Please design the cross wall at the front of our chiller's machine room. It ties the base to the deck and holds the condenser and fan.

Heights are from the base's top face, widths from the cabinet's middle, depths from the wall's front face.

- Base: M4 screws from below at ±95, 12 deep.
- Deck: underside at 390.5; M4 screws from above at ±80, 12 deep.
- Condenser and fan shroud: behind the wall, on M4 screws at ±80, heights 18 and 250.
- Air filter: a 219.2 x 203.2 plug with 6 mm corners enters from the front, centred at height 134. Its magnets grip the wall at ±118 at that height.
- Front flap: magnets grip at ±135, heights 16 and 287.
- Side skins: at ±154. Above height 310, the deck's skirts leave ±139.
- Base's sides: turned up to height 18, they leave ±151.5.
- Tongues of front flap and bezel: at heights 324 and 350 they come through the deck's front skirt, up to 7.5 deep, and leave ±101.

When the full machine is lifted by its hood, up to 220 N pulls through this wall. The air is damp. 2,000 a year.

The magnets decide the material: the wall must be ferromagnetic, and damp air asks for a coating. Galvanised steel gives both. I use 1.5 mm sheet, laser-cut and bent, which needs no dedicated tool at 2,000 a year.

The air opening is 220 x 204 mm, 0.4 mm larger than the filter's plug all round. It leaves solid sheet under the magnets at ±118.

Flanges 20 mm deep turn back at the foot, head and both sides. Foot and head take pressed-in M4 nuts, so the base and deck screws need no spanner inside. The side flanges stiffen the sheet beside its large opening; they start 4 mm above the base's sides. Above them the wall narrows to 194 mm, which clears the tongues of flap and bezel by 4 mm on each side and the deck's skirts by far more.

The flanges are the weakest place. Each screw pulls 110 N at 10.5 mm from the upright. If only 30 mm of flange resists, the bending stress is about 100 MPa, which this steel bears.

The part in CadQuery (millimetres):

```python
"""Front wall. z counts from the ground and y from the cabinet's front: the base's top face is at z = 28, the wall's front face at y = 37.5."""

import cadquery as cq

WIDTH = 310
BOTTOM = 25
SEAM = 0.5
SKIN, SHEET, PLATE = 1, 1.5, 2  # sheet thicknesses
BASE_Z = BOTTOM + SKIN
FLOOR = BASE_Z + PLATE
CHASSIS_X = WIDTH / 2 - SKIN - SEAM
DECK_Z = 420
FRONT_WALL_Y = 37.5  # outer face
CLEAR_4 = 4.5
CLINCH = {3: (4.2, 6.3, 1.5), 4: (5.4, 7.9, 2), 6: (8.7, 11, 4)}  # hole, body, height
CONDENSER_Z = 162
EAR_Z = 116
AIR_W = 220
AIR_H = 204


def block(xs, ys, zs):
    size = [b - a for a, b in (xs, ys, zs)]
    return cq.Workplane(origin=(xs[0], ys[0], zs[0])).box(*size, centered=False)


under, near = DECK_Z - SHEET, FRONT_WALL_Y + SHEET
edge = FRONT_WALL_Y + 20  # free edge of the flanges
inner_x = CHASSIS_X - SHEET

web = block((-CHASSIS_X + 5, CHASSIS_X - 5), (FRONT_WALL_Y, near), (FLOOR + 5, 333))

flank = (
    block((-CHASSIS_X, CHASSIS_X), (FRONT_WALL_Y, edge), (50, 330))
    .edges("|Z and <Y")
    .fillet(2 * SHEET)
    .cut(block((-inner_x, inner_x), (near, edge), (50, 330)).edges("|Z and <Y").fillet(SHEET))
)

foot = (
    block((-115, 115), (FRONT_WALL_Y, edge), (FLOOR, 60))
    .edges("|X and <Y and <Z")
    .fillet(2 * SHEET)
    .cut(block((-115, 115), (near, edge), (FLOOR + SHEET, 60)).edges("|X and <Y and <Z").fillet(SHEET))
)

crown = (
    block((-97, 97), (FRONT_WALL_Y, edge), (320, under))
    .edges("|X and <Y and >Z")
    .fillet(2 * SHEET)
    .cut(block((-97, 97), (near, edge), (320, under - SHEET)).edges("|X and <Y and >Z").fillet(SHEET))
)

air = (
    block(
        (-AIR_W / 2, AIR_W / 2),
        (FRONT_WALL_Y, near),
        (CONDENSER_Z - AIR_H / 2, CONDENSER_Z + AIR_H / 2),
    )
    .edges("|Y")
    .fillet(6)
)

condenser_screws = (
    cq.Workplane("XZ", origin=(0, FRONT_WALL_Y, CONDENSER_Z))
    .rarray(160, 2 * EAR_Z, 2, 2)
    .circle(CLEAR_4 / 2)
    .extrude(10, both=True)
)
wall_screws = (
    cq.Workplane("XY", origin=(0, FRONT_WALL_Y + 12, BASE_Z))
    .pushPoints([(-95, 0), (95, 0)])
    .circle(CLINCH[4][0] / 2)
    .extrude(10)
)
deck_screws = (
    cq.Workplane("XY", origin=(0, FRONT_WALL_Y + 12, DECK_Z))
    .pushPoints([(-80, 0), (80, 0)])
    .circle(CLINCH[4][0] / 2)
    .extrude(-10)
)

result = (
    web.union(flank)
    .union(foot)
    .union(crown)
    .cut(air)
    .cut(condenser_screws)
    .cut(wall_screws)
    .cut(deck_screws)
)
```
